An inductive switch must notice when a wheelchair's lift is fully down, by sensing the foot of a moving aluminium post.

Datum: the outer face of a 4 mm steel side plate, at the lower of two 5.5 mm holes; x forward, z up, in mm. The other hole is at x 35, z 44.
- The switch is M12 × 1, 62 long and a plain end of 6 behind that, with two thin nuts, and senses all metals, aluminium too, up to 8 mm.
- At the bottom of its travel the post's rear face is at x 114, its lower end at z −30, and its middle 26.5 out from the plate. It leaves upwards.
- Two screw heads, 9.5 across, stand on the plate at x 72, z 36 and x 82, z −13. Keep clear of them.
- The lead, 3.5 thick, leaves from the side of the switch's plain end and should be sheltered.
- Loads are only knocks and a tug on the lead. Dry use; ten a year.

I put the switch's face 5 mm behind the post, well inside its 8 mm range, and let the body climb to the rear at 15 degrees. The post leaves upwards and never crosses it.

That calls for a wall at an odd angle, standing 26.5 mm and more off the plate. In sheet metal it would take one bend on a slanting line, and the lead's two ribs a bend each; sintered from PA12 powder it all comes out in one piece, and ten a year need no tool.

The wall is 10 mm thick and has a 12.3 mm hole, so the switch's two nuts clamp it and also set the sensing gap. It grips the body 44 to 54 mm behind the face, and stays clear of the sensing end.

The base is 5 mm thick, with a hole for each of the plate's screws, and its outline winds past the two screw heads. Two ribs, reaching 22.5 mm from the plate, stand behind the switch to shelter the lead. The switch's axis is 26.5 mm out, above their tops, so they shelter it only if it runs low: turn the switch until its outlet faces the plate before the nuts are tightened. The 16 mm between outlet and base let the lead bend back and lie between the ribs.

CAD program (build123d, mm):

```python
"""Switch bracket. Carries the lower limit switch, which senses the foot of the right post; the lead lies between its ribs.

Here x points forward, y up and z out from the plate's outer face; the brief's datum hole is at x 26, y 4.
"""

from collections import namedtuple
from build123d import *

DOWN = (0, 0, -1)
LOW = (Align.CENTER, Align.CENTER, Align.MIN)
PITCH = {3: 0.5, 4: 0.7, 5: 0.8, 6: 1, 8: 1.25, 12: 1.75}
CLEAR = {3: 3.4, 4: 4.5, 5: 5.5, 6: 6.6, 8: 9}
Drilling = namedtuple("Drilling", "at way d depth kind", defaults=[""])
FRAME_Y = 235
TOP_WIDE = 25
FRAME_FACE = FRAME_Y + TOP_WIDE / 2
PLATE_T = 4
BAR = 20
ARM_Y = 298
ARM_IN = ARM_Y - BAR / 2
POST_Y = ARM_IN - BAR / 2
SWITCH_FACE = (135, -20)
SWITCH_SLOPE = 15
SWITCH_Y = POST_Y
SWITCH_WALL = (44, 54)
SWITCH_SCREWS, SWITCH_BASE = [(61, 48), (26, 4)], 5
SWITCH_BRACKET = [(48, 62), (84, 48), (80, 34), (94, 12), (86, -20), (60, -22), (52, -40), (24, -26), (2, 0), (16, 14), (12, 28), (34, 38)]


def down(x, y, d, top, depth, kind=""):
    return Drilling((x, y, top), DOWN, d, depth, kind)


SINK = {CLEAR[5]: 11.2, CLEAR[8]: 18}  # ISO 10642


def toward(at, way, x=None):
    """The place at a point whose z axis points that way."""
    return Location(Plane(at, x_dir=x, z_dir=way))


def bore(at, way, d, depth):
    with Locations(toward(at, way)):
        Cylinder(d / 2, depth, align=LOW, mode=Mode.SUBTRACT)


def drill(holes):
    for hole in holes:
        bore(hole.at, hole.way, hole.d, hole.depth)
        if hole.kind == "tap":  # the tap drill goes three pitches deeper
            bore(hole.at, hole.way, hole.d - PITCH[hole.d], hole.depth + 3 * PITCH[hole.d])
        if hole.kind == "dowel":  # the drill's point
            with Locations(toward(hole.at, hole.way) * Pos(0, 0, hole.depth)):
                Cone(hole.d / 2, 0, 0.3 * hole.d, align=LOW, mode=Mode.SUBTRACT)
        if hole.kind == "sink":
            with Locations(toward(hole.at, hole.way)):
                Cone(SINK[hole.d] / 2, 0, SINK[hole.d] / 2, align=LOW, mode=Mode.SUBTRACT)


def rounded(points, radius):
    """A polygon with round corners."""
    with BuildSketch() as outline:
        Polygon(*points, align=None)
        fillet(outline.vertices(), radius)
    return outline.sketch


axis, reach = Pos(SWITCH_FACE) * Rot(0, 0, -SWITCH_SLOPE), SWITCH_Y - FRAME_FACE - PLATE_T
with BuildPart() as bracket:
    extrude(rounded(SWITCH_BRACKET, 2), amount=SWITCH_BASE)
    with BuildSketch():
        with Locations(axis * Pos(-94, 29), axis * Pos(-96, -21)):
            RectangleRounded(36, 7, 2, rotation=-15)
    extrude(amount=reach - 4)
    with Locations(axis * Pos(-sum(SWITCH_WALL) / 2, 0, 0)):
        Box(SWITCH_WALL[1] - SWITCH_WALL[0], 24, reach + 11, align=LOW)
        with Locations(Pos(0, 0, reach) * Rot(0, 90, 0)):
            Cylinder(6.15, 12, mode=Mode.SUBTRACT)
    drill([down(u, w, CLEAR[5], SWITCH_BASE, SWITCH_BASE) for u, w in SWITCH_SCREWS])

result = bracket.part
```
